The camera mast of a greenhouse robot stands on a removable unit. Four of these hold that unit to the body's frame and take the mast's moment.

- From the top, each passes a 2 mm washer (24 mm across, 8.4 mm hole), then 58 mm of sheet, plate and spacer, then the 3 mm cover. All other holes are 9 mm.
- Below the cover is an 8 mm steel bar with an M8 thread right through, and free space under it.
- The four stand in two pairs, 158 mm apart front to back.
- An emergency stop with the cameras raised is estimated to put 230 N m on the joint.
- They are undone on site with a hand tool from above, close beside other parts.
- 120 a year.

This is a standard part: a cold-headed socket cap screw to ISO 4762, M8 × 80. Nothing about the joint justifies making one.

The load is small for the thread. 230 N m over 158 mm is 1,460 N, shared by two screws, so about 730 N each. M8 is set by the tapped bar and leaves ample clamping force.

The length comes from the stack. 2 + 58 + 3 = 63 mm lies above the bar, and 8 mm of thread must be filled. A 70 mm screw would end 1 mm short of the bar's lower face; 80 mm fills the whole thread and stands out 9 mm into free space.

The 13 mm round head with its 6 mm hexagon socket can be turned from straight above, where a spanner would need room at the side. It bears on the washer, which spreads the clamping force over the thin sheet.

The part in build123d (millimetres):

```python
"""Plinth bolt."""

from functools import cache
from build123d import *

ADD, CUT = Mode.ADD, Mode.SUBTRACT
LEAD_IN = 0.5
TENSION_SCREW_L = 30


def polygon(plane, points):
    """A sketch through corners (x, y) or (x, y, radius)."""
    area = sum(a[0] * b[1] - b[0] * a[1] for a, b in zip(points, points[1:] + points[:1]))
    with BuildSketch() as outline:
        Polygon(*[p[:2] for p in (points if area > 0 else points[::-1])], align=None)
        for x, y, r in (p for p in points if len(p) > 2):
            fillet(outline.vertices().sort_by_distance((x, y, 0))[0], r)
    return plane.location * outline.sketch


def steps(start, *lengths):
    """The side line (radius, z) of diameters that follow each other: (diameter, where it ends)."""
    ends = [start] + [z for _, z in lengths]
    return [(d / 2, z) for (d, _), a, b in zip(lengths, ends, ends[1:]) for z in (a, b)]


def turned(outside, inside=None, edge=LEAD_IN):
    """A body of revolution about z between two side lines, with its square outer corners chamfered."""
    line = outside + (inside or [(0, outside[0][1]), (0, outside[-1][1])])[::-1]
    corners = []
    for before, here, after in zip(line[-1:] + line, line, line[1:] + line[:1]):
        a, b = Vector(*here) - Vector(*before), Vector(*after) - Vector(*here)
        if edge and here[0] > 0 and a.cross(b).Z > 0 and abs(a.dot(b)) < 1e-6 and min(a.length, b.length) > 2 * edge:
            corners += [tuple(Vector(*here) + way.normalized() * edge)[:2] for way in (-a, b)]
        else:
            corners.append(here)
    revolve(polygon(Plane.XZ, corners), Axis.Z)


def hexagon(plane, across_flats, amount, mode=ADD):
    with BuildSketch(plane) as outline:
        RegularPolygon(across_flats / 2, 6, major_radius=False)
    extrude(outline.sketch, amount, mode=mode)


SCREW_HEADS = {"ISO4762": {3: 5.5, 4: 7, 5: 8.5, 6: 10, 8: 13}, "ISO7380": {3: 5.7, 4: 7.6, 5: 9.5, 6: 10.5, 8: 14}}
HEX_KEYS = {"ISO4762": {3: 2.5, 4: 3, 5: 4, 6: 5, 8: 6}, "ISO7380": {3: 2, 4: 2.5, 5: 3, 6: 4, 8: 5}, "ISO4026": {5: 2.5, 6: 3, 8: 4}}


def screw_size(name):
    standard, size = name.split()
    return standard, *map(float, size.lstrip("M").split("x"))


@cache
def make_screw(name):
    standard, d, length = screw_size(name)
    height = {"ISO4762": d, "ISO7380": 0.55 * d, "ISO4026": 0, "TAPPING": 0.7 * d}[standard]
    r = SCREW_HEADS.get(standard, {}).get(d, 1.95 * d) / 2
    head = {"ISO4762": [(r, 0), (r, 0.9 * height), (0.9 * r, height)], "ISO4026": []}.get(standard, [(r, 0), (r, 0.2 * height), (0.8 * r, 0.7 * height), (0.42 * r, height)])
    with BuildPart() as piece:
        turned(steps(-length, (d, 0)) + head, edge=0)
        if standard in HEX_KEYS:
            hexagon(Plane.XY.offset(height), HEX_KEYS[standard][d], -0.4 * d, CUT)
    return piece.part


SCREWS = {  # those in metal are set with medium thread locker
    "Post screw": "ISO7380 M8x12", "Cheek screw": "ISO4762 M6x20", "Gearbox screw": "ISO4762 M5x20",
    "Rail roller set screw": "ISO4026 M6x16", "Sensor bracket screw": "ISO7380 M5x10", "Hub screw": "ISO7380 M6x25", "Roller screw": "ISO7380 M6x16",
    "Wheel screw": "ISO4762 M8x20", "Strap screw": "ISO4762 M6x16", "Heat plate screw": "ISO4762 M5x16", "Driver screw": "ISO4762 M4x8",
    "Deck unit screw": "ISO4762 M4x12", "Board screw": "ISO4762 M3x6", "Scanner screw": "ISO4762 M3x10",
    "Rail screw": "ISO7380 M4x10", "Stiffener screw": "ISO7380 M4x10", "Vent screw": "ISO7380 M4x12", "Hatch screw": "ISO7380 M4x12", "Base screw": "ISO7380 M5x12",
    "Vision fan screw": "ISO7380 M3x16", "Slip ring set screw": "ISO4026 M5x6", "Shoe screw": "ISO4762 M6x12", "Latch switch screw": "ISO4762 M3x10",
    "Tension screw": f"ISO4026 M8x{TENSION_SCREW_L}", "Belt guide screw": "ISO7380 M3x12", "Slot screw": "ISO7380 M5x8", "Chain screw": "ISO7380 M5x12",
    "Wall screw": "ISO7380 M4x10", "Service screw": "ISO7380 M4x12", "Camera screw": "ISO7380 M3x10", "Gauge screw": "ISO7380 M3x10",
    "Fan screw": "ISO7380 M4x16", "Speaker screw": "ISO7380 M3x6", "Light screw": "ISO7380 M3x12", "Socket screw": "ISO7380 M4x12",
    "Side latch screw": "ISO7380 M3x10", "Cam screw": "ISO4762 M5x10", "Cover screw": "ISO7380 M5x12", "Tower foot screw": "ISO7380 M5x16",
    "Tower screw": "ISO7380 M5x12", "Tower unit screw": "ISO7380 M4x6", "Face screw": "ISO7380 M4x12", "Hood screw": "TAPPING 3.5x13",
    "Pedestal screw": "ISO4762 M4x10", "Handle screw": "ISO7380 M5x16", "Handle foot screw": "ISO7380 M5x16",
    "Plinth bolt": "ISO4762 M8x80", "Rib screw": "ISO7380 M4x10", "Plinth unit screw": "ISO7380 M4x6", "Plinth fan screw": "ISO7380 M3x8",
    "Clamp screw": "ISO7380 M5x12", "Ring screw": "ISO4762 M4x20", "Pan motor screw": "ISO4762 M4x16", "Gear set screw": "ISO4026 M5x6",
    "Turntable screw": "ISO4762 M4x40", "Latch screw": "ISO7380 M4x8", "Column screw": "ISO4762 M8x25",
    "Brace screw": "ISO4762 M8x30", "Lift motor screw": "ISO4762 M4x12", "Idler screw": "ISO7380 M8x40", "Head screw": "ISO7380 M5x14",
    "Keeper screw": "ISO7380 M5x12", "Limit switch screw": "ISO4762 M5x12", "Lift stop screw": "ISO4762 M5x35", "Block screw": "ISO4762 M3x45", "Guide screw": "ISO4762 M3x14",
    "Arm screw": "ISO7380 M5x14", "Grip screw": "ISO4762 M4x10", "Lamp screw": "ISO7380 M4x12", "Box screw": "ISO7380 M4x10", "Lift driver screw": "ISO7380 M4x6",
}

result = make_screw(SCREWS['Plinth bolt'])
```
